Carries the electronics in a field robot's cabinet, and is removed complete for service. Positions are x, y from its centre.

- Bars behind it, tapped M5, at (±152, 35) and (±152, -105).
- Room: 121 mm above and below centre. It leaves through a door opening 316 wide and 439 high. The battery stands behind the lower 224 mm of that opening, and comes out through it too.
- Units with one M4 screw at each side, as centre and screw spacing: motor controllers (±128, 78) 82; contactor (0, 90) 56; isolator (-25, -88) 60; fuse holder (-104, -95) 72; fuse block (42, 46) 52; charging socket (-40, 46) 58.
- Then either a computer (85, -40) 132, or a laser driver (85, -5) 132 with a scanner driver (85, -78) 132.
- Circuit board: four M3 at 120 × 80, centred on (-95, -17).
- Screws go in from the front only; units shed heat into the plate.
- 20 a year.

Screws from the front only mean threads in the plate itself. At 6 mm thick it gives M4 one and a half diameters, so nothing is needed behind.

Aluminium 5052 spreads the units' heat and needs no coating in a closed cabinet.

The plate is 360 × 230 mm. That is wider than the 316 mm door opening, but turned on end it is 230 wide and 360 high and passes through once the battery is out. With the battery in place only 215 mm of the opening's height is free, so the battery must come out first. Four 5.5 mm holes meet the bars.

Every plate gets all twenty M4 and four M3 holes, for both sets of units. A few threads stay empty, and in return either cabinet takes the same spare. It is laser-cut with 6 mm corners, then drilled and tapped.

The model, in build123d:

```python
"""Mounting plate."""

import math
from build123d import *

PITCH = {3: 0.5, 4: 0.7, 5: 0.8, 6: 1, 8: 1.25}  # ISO 261, coarse
CLEAR = {3: 3.4, 4: 4.5, 5: 5.5, 6: 6.6, 8: 9}  # ISO 273, medium
DRILL_POINT = 118
X, Y, Z = Vector(1, 0, 0), Vector(0, 1, 0), Vector(0, 0, 1)
WALL_BAR_Z = 552
PANEL_W, PANEL_H, PANEL_T, PANEL_Z = 360, 230, 6, 587  # mounting plate, which leaves through the door on end
PANEL_SCREW_X, PANEL_SCREW_OFF = 152, 70
PANEL_SCREWS = [(a * PANEL_SCREW_X, WALL_BAR_Z + b * PANEL_SCREW_OFF - PANEL_Z) for a in (-1, 1) for b in (-1, 1)]
EAR = 12  # each unit stands on a base with one screw ear a side
UNITS = {  # size of the case, and its places on the mounting plate
    "Motor controller": ((70, 60, 26), [(-128, 78), (128, 78)]),
    "Contactor": ((44, 44, 52), [(0, 90)]),
    "Isolator": ((48, 48, 44), [(-25, -88)]),
    "Fuse holder": ((60, 26, 26), [(-104, -95)]),
    "Fuse block": ((40, 30, 30), [(42, 46)]),
    "Charging socket": ((46, 24, 20), [(-40, 46)]),
    "Computer": ((120, 110, 62), [(85, -40)]),
    "Laser driver": ((120, 52, 38), [(85, -5)]),
    "Scanner driver": ((120, 52, 38), [(85, -78)]),
}
BOARD_AT = (-95, -17)
BOARD_HOLES = (120, 80)


def at(point, way=Z, x=None):
    """A place whose z axis points along way."""
    return Location(Plane(origin=Vector(point), z_dir=Vector(way), x_dir=Vector(x) if x else X if abs(Vector(way).X) < 0.9 else Y))


def outline(*corners):
    """A polygon's face; a corner (x, y, r) is rounded."""
    with BuildSketch(mode=Mode.PRIVATE) as sketch:
        with BuildLine():
            Polyline(*[corner[:2] for corner in corners], close=True)
        make_face()
        for x, y, r in [corner for corner in corners if len(corner) > 2]:
            fillet(sketch.vertices().sort_by_distance((x, y, 0))[0], r)
    face = sketch.sketch.face()
    return face if face.normal_at().Z > 0 else -face


def turned(*profile):
    """The half section (radius, z) of a round piece, ready to revolve about z."""
    return Plane.XZ * outline(*profile)


def holes(points, along, d, depth, **how):
    """A row of a hole table. how: tap=True; blind=True (depth is that of the thread); sink=head diameter; ream=True; floor=True (it doesn't go through)."""
    return [dict(at=Vector(p), along=Vector(along), d=d, depth=depth, **how) for p in points]


def core_of(hole):
    """Diameter and depth of the drilled part of a blind tapped hole."""
    pitch = PITCH[hole["d"]]
    return round(round((hole["d"] - pitch) / 0.05) * 0.05, 2), hole["depth"] + 3 * pitch


def drill(table):
    """Cuts the holes of a table from the piece that is being built."""
    cutters = []
    for hole in table:
        r, depth = hole["d"] / 2, hole["depth"]
        mouth = [(hole["sink"] / 2, 0), (r, hole["sink"] / 2 - r)] if hole.get("sink") else [(r, 0)]
        end = [(0, depth)]
        if hole.get("blind"):
            core, deep = core_of(hole)
            end = [(core / 2, depth), (core / 2, deep), (0, deep + core / 2 / math.tan(math.radians(DRILL_POINT / 2)))]
        cutters.append(at(hole["at"], hole["along"]) * Solid.revolve(turned((0, 0), *mouth, (r, depth), *end), 360, Axis.Z))
    add(cutters, mode=Mode.SUBTRACT)


def unit_screws(name, place):
    return [(place[0] + side * (UNITS[name][0][0] + EAR) / 2, place[1]) for side in (-1, 1)]


BOARD_SCREWS = [(a * BOARD_HOLES[0] / 2, b * BOARD_HOLES[1] / 2) for a in (-1, 1) for b in (-1, 1)]
PANEL_HOLES = (holes([(x, y, 0) for name, (_, places) in UNITS.items() for place in places for x, y in unit_screws(name, place)], -Z, 4, PANEL_T, tap=True)
               + holes([(BOARD_AT[0] + x, BOARD_AT[1] + y, 0) for x, y in BOARD_SCREWS], -Z, 3, PANEL_T, tap=True))

with BuildPart() as plate:
    with BuildSketch():
        RectangleRounded(PANEL_W, PANEL_H, 6)
        with Locations(*PANEL_SCREWS):
            Circle(CLEAR[5] / 2, mode=Mode.SUBTRACT)
    extrude(amount=-PANEL_T)
    drill(PANEL_HOLES)

result = plate.part
```
